- Front end wall of a floor-standing rotary table's steel frame. It carries the spindle's front bearing boss.
- Heights are from the floor, widths from the centre line, in mm.
- Base plate top at 65; top plate underside at 902.
- Side plates: inner faces 480 out up to 377, bent to a 50 inside radius, then leaning in to 273 out at 902.
- Boss: 420 outside diameter, axis at 660. Its grease comes down from the top plate, 18 behind the wall's front face.
- Oil chamber behind: 240 to each side, its floor's underside at 325.
- Under that floor, a fitter reaches two levelling screws (265 out) and a drain plug from the front. A shield 716 wide and 258 high also goes in there.
- Bearing load: 19 kN from the workload, 10 kN from the table's weight and 13 kN from a 9 kN cut, about 42 kN down.
- Chips and coolant; 12 a year.

The wall must hold a 420 mm boss, close the oil chamber and still let a fitter in underneath. I flame-cut it from 40 mm S235 plate, because nearly all its outer edge disappears into welds.

The outline fits inside the side plates, so they lap its edges. The opening is 746 mm wide and ends at 325 mm, level with the underside of the chamber floor. Solid plate therefore closes the chamber, and the 716 mm shield passes with 15 mm to spare on each side. Its upper corners have a 15 mm radius, and its edges are broken by 0.5 mm for the fitter's hands.

Between boss and opening 125 mm of plate remains. Each leg is 107 mm wide. If the legs alone took the bearing load, they would see 42,000 / (2 × 107 × 40) = 4.9 MPa, so the thickness serves stiffness.

A 5 mm hole runs from the top edge down to the boss for grease.

The model, in OpenSCAD:

```openscad
// Front wall, drawn lying on its back: x is the width from the centre line,
// y the height from the floor, and z = 0 the front face.

$fn = 96;

AXIS_Z = 660;
BASE_TOP = 65;
FOOT_HALF = 505;
TOP_HALF = 300;
EAVE_Z = 902;
LEAN = 21.5;
EDGE_BREAK = 0.5;
KNEE_Z = EAVE_Z - (FOOT_HALF - TOP_HALF) / tan(LEAN);
SIDE_T = 25;
SIDE_BEND = 50;
END_T = 40;
ARCH_HALF = 373;
ARCH_TOP = 325;
ARCH_R = 15;
FRONT_GREASE_X = -18;
GREASE_D = 5;
BOSS_D = 420;
eps = 0.01;

SIDE_IN = FOOT_HALF - SIDE_T;
EAVE_IN = TOP_HALF - SIDE_T / cos(LEAN);
KNEE_IN = KNEE_Z - SIDE_T * tan(LEAN / 2);
FRONT_FEED_L = EAVE_Z - AXIS_Z - BOSS_D / 2 + GREASE_D;

// Wall outline, with a rounded knee on each side.
module gable() {
    steps = 12;
    bend = [SIDE_IN - SIDE_BEND, KNEE_IN - SIDE_BEND * tan(LEAN / 2)];
    half = concat(
        [[SIDE_IN, BASE_TOP]],
        [for (i = [0 : steps])
            bend + SIDE_BEND * [cos(i * LEAN / steps), sin(i * LEAN / steps)]],
        [[EAVE_IN, EAVE_Z]]
    );
    polygon(concat(
        half,
        [for (i = [len(half) - 1 : -1 : 0]) [-half[i][0], half[i][1]]]
    ));
}

// Arch opening, widened all round by grow and open at the foot.
module arch(grow = 0) {
    hull() {
        for (side = [-1, 1])
            translate([side * (ARCH_HALF - ARCH_R), ARCH_TOP - ARCH_R])
                circle(r = ARCH_R + grow);
        translate([-ARCH_HALF - grow, BASE_TOP - 10])
            square([2 * (ARCH_HALF + grow), 1]);
    }
}

// Chamfer around the arch at the face z = 0.
module arch_break() {
    hull() {
        translate([0, 0, -EDGE_BREAK])
            linear_extrude(eps) arch();
        translate([0, 0, eps])
            linear_extrude(eps) arch(EDGE_BREAK + eps);
    }
}

difference() {
    translate([0, 0, -END_T])
        linear_extrude(END_T) gable();

    translate([0, 0, -END_T - 1])
        linear_extrude(END_T + 2) arch();
    arch_break();
    translate([0, 0, -END_T])
        mirror([0, 0, 1]) arch_break();

    translate([0, AXIS_Z, -END_T - 1])
        cylinder(d = BOSS_D, h = END_T + 2, $fn = 360);

    // grease way to the boss
    translate([0, EAVE_Z + eps, FRONT_GREASE_X])
        rotate([90, 0, 0])
            cylinder(d = GREASE_D, h = FRONT_FEED_L + eps);
}
```
